Design the fixed internal gear of a planetary gearbox, which is also the middle of its housing. Measure from the motor-side face.

Three planets of module 1, 20°, 24 teeth, orbit at 36 mm radius and occupy 5.4 to 26.4. Their teeth are thinned by 0.025, and each mesh should have 0.05 of play. A 92 mm carrier disc turns from 27.5 on.

A cover and a flange, both about 115 in diameter, close the ends, with their faces 43 apart. Each has a spigot 100.02 x 4. Eight M4 screws on a 107 circle, first at 22.5°, run right through from cover to flange. Two 4 mm pins lock each joint on that same circle: at 12° and 192° on the cover, at -12° and 168° on the flange.

Peak load is 852 N a mesh; the flange joint passes 184 Nm. The outside is exposed to shop air. 1,000 a year.

Planets of 12 mm pitch radius at 36 put the ring's pitch circle at 96 mm, so 96 teeth. Contact stress is 474 x √(852 x 3 / (21 x 24 x 4)) = 534 MPa. Tempered 42CrMo4 bears about 750, so the ring needs no quench, which would pull a thin tube out of round.

I turn it from tempered tube, drill it and broach the teeth. The 100 mm seats are wider than the 98.5 root circle, so the broach runs clear at both ends. Nitriding follows outside, then the seats are ground, located on the teeth, and the piece is blackened.

The tips are cut back to 94.2 to clear the planets' roots. With the outside at 115, the 4.5 screw holes leave 1.25 mm to the seats and 1.75 to the outside, which is the tightest place in the part. Both ends have the same 4.5 deep seat, and the pin holes mirror each other, so the ring can't be fitted the wrong way round.

The model, in CadQuery:

```python
"""Ring gear."""

from math import acos, cos, degrees, pi, radians, sin, tan
import cadquery as cq

BODY_D = 115
LEAD_IN = 0.5  # chamfer on spigots, seats and bores
BURR = 0.3  # broken edge
CLEARANCE = {3: 3.4, 4: 4.5, 8: 9}
DRILL_POINT = 140
MODULE, PRESSURE_ANGLE = 1, 20
SUN_TEETH, PLANET_TEETH = 48, 24
RING_TEETH = SUN_TEETH + 2 * PLANET_TEETH
THINNING = 0.025  # off each tooth: 0.05 in a mesh; with the play of the planets' needle bearings 0.10 degree at the gearbox's output, 0.12 at most
DEDENDUM = 1.25 * MODULE
RING_TIP_D = MODULE * (RING_TEETH - 1.8)  # tips shortened to clear the planets' roots
TIE_CIRCLE = 107
TIE_THREAD = 4
TIES = 8
TIE_ANGLE = 180 / TIES
SPRING_PIN_D = 4
SPRING_PIN_ANGLE = 12
SPRING_PIN_SINK = 6
SPIGOT_D, SPIGOT_L = 100, 4
RING_L = 43
RING_SEAT_DEPTH = SPIGOT_L + 0.5
RING_OUTSIDE = [(BODY_D, 0, BURR), (BODY_D, RING_L, BURR)]
RING_INSIDE = [(SPIGOT_D, 0, LEAD_IN), (SPIGOT_D, RING_SEAT_DEPTH), (RING_TIP_D, RING_SEAT_DEPTH, LEAD_IN),
               (RING_TIP_D, RING_L - RING_SEAT_DEPTH, LEAD_IN), (SPIGOT_D, RING_L - RING_SEAT_DEPTH), (SPIGOT_D, RING_L, LEAD_IN)]


def polar(r, angle):
    return r * cos(radians(angle)), r * sin(radians(angle))


def circle_of(d, count, first=0):
    return [polar(d / 2, first + 360 * k / count) for k in range(count)]


TIE_HOLES = circle_of(TIE_CIRCLE, TIES, TIE_ANGLE)
PLATE_SPRING_PIN_HOLES = circle_of(TIE_CIRCLE, 2, SPRING_PIN_ANGLE)
FLANGE_SPRING_PIN_HOLES = circle_of(TIE_CIRCLE, 2, -SPRING_PIN_ANGLE)  # so the ring fits either way round


def chamfered(corners):
    """The points (diameter, z) of a turned outline, with its chamfers cut."""
    points = []
    for k, (d, z, *size) in enumerate(corners):
        if not size:
            points.append((d, z))
            continue
        for d2, z2, *_ in (corners[k - 1], corners[(k + 1) % len(corners)]):
            step = cq.Vector((d2 - d) / 2, z2 - z).normalized() * size[0]
            points.append((d + 2 * step.x, z + step.y))
    return points


def half_section(outside, inside):
    """The outline that is revolved for a turned piece."""
    points = [(d / 2, z) for d, z in chamfered([*outside, *reversed(inside)])]
    return cq.Workplane("XZ").polyline(points).close()


def point_length(d, angle=DRILL_POINT):
    return d / 2 / tan(radians(angle / 2))


def pin_hole(d, depth):
    """A drilled blind hole with a lead-in, down from z = 0."""
    outside = [(d + 2 * BURR, 0), (d, -BURR), (d, -depth), (0, -depth - point_length(d))]
    return half_section(outside, [(0, 0)]).revolve(360, (0, 0, 0), (0, 1, 0))


def flank(teeth, from_r, to_r, thinning, count=5):
    """Points (radius, angle from the tooth's middle) along an involute flank."""
    pitch_r, alpha = MODULE * teeth / 2, radians(PRESSURE_ANGLE)
    base_r = pitch_r * cos(alpha)
    at_base = (pi * MODULE / 2 - thinning) / (2 * pitch_r) + tan(alpha) - alpha
    from_r = max(from_r, base_r)
    radii = [from_r + (to_r - from_r) * k / (count - 1) for k in range(count)]
    return [(r, degrees(at_base - tan(acos(base_r / r)) + acos(base_r / r))) for r in radii]


RING_FLANK = flank(RING_TEETH, RING_TIP_D / 2 - 0.1, MODULE * (RING_TEETH / 2 + 1.05), -THINNING, 3)
RING_ROOT_R = MODULE * RING_TEETH / 2 + DEDENDUM


def ring_gap():
    """The gap beside the ring's tooth on +x."""
    middle = 180 / RING_TEETH
    near, far = [polar(r, middle - a) for r, a in RING_FLANK], [polar(r, middle + a) for r, a in RING_FLANK]
    return (
        cq.Workplane("XY")
        .moveTo(*near[0])
        .threePointArc(near[1], near[2])
        .threePointArc(polar(RING_ROOT_R, middle), far[2])
        .threePointArc(far[1], far[0])
        .close()
        .extrude(RING_L)
    )


ring = half_section(RING_OUTSIDE, RING_INSIDE).revolve(360, (0, 0, 0), (0, 1, 0))

# broached, not shaped; the steel comes quenched and tempered, isn't quenched again, and is sent out to be nitrided
gap = ring_gap().val()
ring = ring.cut(cq.Workplane("XY").polarArray(0, 0, 360, RING_TEETH).eachpoint(lambda loc: gap.moved(loc)))

ring = ring.cut(cq.Workplane("XY").pushPoints(TIE_HOLES).circle(CLEARANCE[TIE_THREAD] / 2).extrude(RING_L))

pin = pin_hole(SPRING_PIN_D, SPRING_PIN_SINK)
for x, y in PLATE_SPRING_PIN_HOLES:
    ring = ring.cut(pin.rotate((0, 0, 0), (1, 0, 0), 180).translate((x, y, 0)))
for x, y in FLANGE_SPRING_PIN_HOLES:
    ring = ring.cut(pin.translate((x, y, RING_L)))

result = ring
```
